A shaft drives a brush through a toothed belt at the end of a washing head. The bearing beside the belt pulley needs a holder that can shift to tighten the belt.

Datum: the shaft's axis, on the mounting face.

- Bearing: 12 × 28 × 8 mm, sealed.
- The mounting face is a milled end plate. It has a 22 mm hole round the shaft and four 6.6 mm holes on a 44 mm circle, through which M5 screws come from outside. Their play gives ±0.8 mm of belt adjustment.
- The holder lies in a pocket 10 mm deep, whose nearest wall is 29 mm from the axis.
- Peak torque of 6 N m on a pulley of 38.2 mm pitch diameter pulls the bearing sideways with at least 314 N.
- Wet surroundings.
- 50 a year.

Everything here is round about one axis, so this is a disc turned from 6061-T6 bar.

It is 56 mm in diameter. At full adjustment its rim reaches 28.8 mm from the axis, just inside the pocket's wall at 29 mm. Its 10 mm thickness fills the pocket's depth.

The bearing seat is bored to 27.98 mm, a light press fit, and is 8 mm deep. It opens toward the end plate. A 2 mm lip with a 22 mm hole closes the far side, so the bearing is held between lip and plate and needs no retaining ring.

Four M5 threads run through on the 44 mm circle. The screws clamp the disc to the plate, and friction holds the 314 N once the belt is tight. Slackened, they let the disc slide while the bearing stays captive.

The part in FreeCAD (millimetres):

```python
"""Bearing housing. The origin lies on the lip's outer face; the mounting face, into which the seat opens, is at z = 10."""

import math
import FreeCAD as App
import Part
from FreeCAD import Vector

LEAD_IN = 0.5
SEAT_GRIP = 0.02
BRUSH_BEARING, BRUSH_RELIEF = (12, 28, 8), 22  # 6001-2RS, stainless
HOUSING_D = 56
HOUSING_T = 10


def polar(radius, angle):
    return radius * math.cos(math.radians(angle)), radius * math.sin(math.radians(angle))


def circle_of(diameter, count, start=0):
    return [polar(diameter / 2, start + 360 * k / count) for k in range(count)]


PLANETARY_GEAR_MOTOR_PCD = 44  # bolt circle

_, outside, width = BRUSH_BEARING
seat_r = (outside - SEAT_GRIP) / 2
bore_r = BRUSH_RELIEF / 2
housing_r = HOUSING_D / 2

# Half section, with the bearing seat and the lead-ins
section = [
    (bore_r + LEAD_IN, 0),
    (housing_r - LEAD_IN, 0),
    (housing_r, LEAD_IN),
    (housing_r, HOUSING_T - LEAD_IN),
    (housing_r - LEAD_IN, HOUSING_T),
    (seat_r + LEAD_IN, HOUSING_T),
    (seat_r, HOUSING_T - LEAD_IN),
    (seat_r, HOUSING_T - width),
    (bore_r, HOUSING_T - width),
    (bore_r, LEAD_IN),
]
points = [Vector(x, 0, z) for x, z in section]
profile = Part.Face(Part.makePolygon(points + points[:1]))
housing = profile.revolve(Vector(0, 0, 0), Vector(0, 0, 1), 360)

bolt_holes = [
    Part.makeCylinder(5 / 2, HOUSING_T + 2, Vector(x, y, -1))
    for x, y in circle_of(PLANETARY_GEAR_MOTOR_PCD, 4, 45)
]
housing = housing.cut(bolt_holes)

result = housing
Part.show(result)
```
